The face of a serving robot is a dark, smooth visor through which blue lamp eyes shine, and which hides everything else when they are off. It meets a rear head shell in a flat parting plane through the ear axis, tilted 42° from level and rising toward the rear. In that plane the shell's edge lies 144 mm from the axis at the chin and 176 mm at the crown. Each side ends at an ear disc of 100 mm diameter, 125 mm from the middle, whose fixing passes along the ear axis and clamps a plastic lug bonded inside the visor. The lamp board is 130 × 56 mm and stands upright, its centre 89 mm ahead of the ear axis and 18 mm above it. The visor comes off for service and is wiped daily. Plan on 200 a year.

Light has to pass while the inside stays hidden, so the material is smoked acrylic, tinted right through; a painted shell would block the eyes. One deep curved sheet at 200 a year suits vacuum forming, which needs only one simple tool.

That process sets the shape. The visor is widest at the parting plane and narrows from there, with a slope of 0.03 at the edge, so it draws off the tool. It bulges 152 mm out from that plane, which leaves the lamp board well inside. The wall is drawn as an even 3.1 mm. Forming stretches the sheet to about 2.1 times its area, so it has to start about 6.5 mm thick to leave 3.1 mm on average.

The skin would run out to a thin, sharp edge at the ears. An 80 mm round notch about the ear axis removes that and leaves a blunt edge. The 100 mm disc covers it by 10 mm all round, and the fixing passes through freely.

The part in CadQuery (millimetres):

```python
"""Visor."""

import math
import cadquery as cq

WALL = 3.1
DRAFT, RUN_ON = 0.03, 8  # slope at the parting, and how far a half's body runs on past it
SEAM, BOND = 0.09, 0.1  # half the seam between formed halves, and the adhesive under bonded pieces
EAR_X = 125
EAR_HOLE = 80  # routed, so that the shells end in a blunt edge under the ear
HALF_HEAD = [(0, 144, 176, 153, 112), (34, 140, 170, 150, 109), (62, 130, 154, 140, 101), (86, 113, 130, 123, 89), (104, 93, 104, 102, 76), (117, 68, 74, 72, 60), (132, 22, 22, 22, 22)]  # out to the ear: chin, crown, face, nape
HEAD = [(side * x, -chin, crown, -nape, face, 2) for side in (-1, 1) for x, chin, crown, face, nape in (HALF_HEAD[:0:-1] if side < 0 else HALF_HEAD)]


def even(rows, count):
    """Rows at even steps, on smooth curves that pass through the given ones and never overshoot them."""
    steps = [math.hypot(b[0] - a[0], max(abs(v - u) for u, v in zip(a[1:5], b[1:5]))) for a, b in zip(rows, rows[1:])]
    rates = [[(v - u) / h for u, v in zip(a, b)] for a, b, h in zip(rows, rows[1:], steps)]
    slopes = [rates[0], *([2 * p * q / (p + q) if p * q > 0 else 0 for p, q in zip(a, b)] for a, b in zip(rates, rates[1:])), rates[-1]]
    out = []
    for i in range(count):
        s, k = i * sum(steps) / (count - 1), 0
        while k < len(steps) - 1 and s > steps[k]:
            s, k = s - steps[k], k + 1
        t, h = s / steps[k], steps[k]
        out.append([(1 + 2 * t) * (1 - t) ** 2 * a + t * (1 - t) ** 2 * h * p + t * t * (3 - 2 * t) * b + t * t * (t - 1) * h * q for a, b, p, q in zip(rows[k], rows[k + 1], slopes[k], slopes[k + 1])])
    return out


def sculpt(rows, inset=0.0, count=30, around=24):
    """The +Y half of a smooth solid along Z through the rows, inset square to its skin, widest on Y = 0, with draft, and running on past the parting."""
    grid, last = [], around // 2
    for z, x0, x1, y0, y1, n in even(rows, count):
        x = (x0 + x1) / 2
        ways = [(math.cos(a), math.sin(a)) for a in (2 * math.pi * k / around for k in range(around))]
        ways = [(c / r, s / r) for c, s in ways for r in [(abs(c) ** n + abs(s) ** n) ** (1 / n)]]
        grid.append([cq.Vector(x + c * (x1 - x0) / 2, s * (y1 if s > 0 else -y0), z) for c, s in ways])
    sections = []
    for i, ring in enumerate(grid):
        rise = [b - a for a, b in zip(grid[max(i - 1, 0)], grid[min(i + 1, count - 1)])]
        normals = [(ring[(k + 1) % around] - ring[k - 1]).cross(rise[k]).normalized() for k in range(around)]
        for k in (0, last):
            normals[k] = cq.Vector(normals[k].x, 0, normals[k].z).normalized()
        points = [p - n * (inset + DRAFT * 20 * math.tanh(abs(p.y) / 20)) for p, n in zip(ring, normals)]
        feet = [points[k] + cq.Vector(0, -RUN_ON, 0) + normals[k] * (DRAFT * RUN_ON) for k in (0, last)]
        if i in (0, count - 1):
            level = sum(p.z for p in points) / around
            points, feet = ([cq.Vector(p.x, p.y, level) for p in some] for some in (points, feet))
        arc = points[: last + 1]
        ways = [(arc[0] - feet[0]).normalized() * (arc[1] - arc[0]).Length, (feet[1] - arc[-1]).normalized() * (arc[-1] - arc[-2]).Length]
        sections.append(
            cq.Wire.assembleEdges(
                [
                    cq.Edge.makeLine(feet[0], arc[0]),
                    cq.Edge.makeSpline(arc, tangents=ways, parameters=list(range(last + 1)), scale=False),
                    cq.Edge.makeLine(arc[-1], feet[1]),
                    cq.Edge.makeLine(feet[1], feet[0]),
                ]
            )
        )
    return cq.Solid.makeLoft(sections)


def head(inset=0.0):
    """Z runs from ear to ear, -X to the chin, +Y through the visor."""
    return cq.Workplane(obj=sculpt(HEAD, inset, 23))


slab = cq.Workplane("XY").box(400, 200 - SEAM, 2 * (EAR_X - BOND), centered=(True, False, True)).translate((0, SEAM, 0))
ear_hole = cq.Workplane("XY").circle(EAR_HOLE / 2).extrude(EAR_X, both=True)

result = head().intersect(slab).cut(head(WALL)).cut(ear_hole)
```
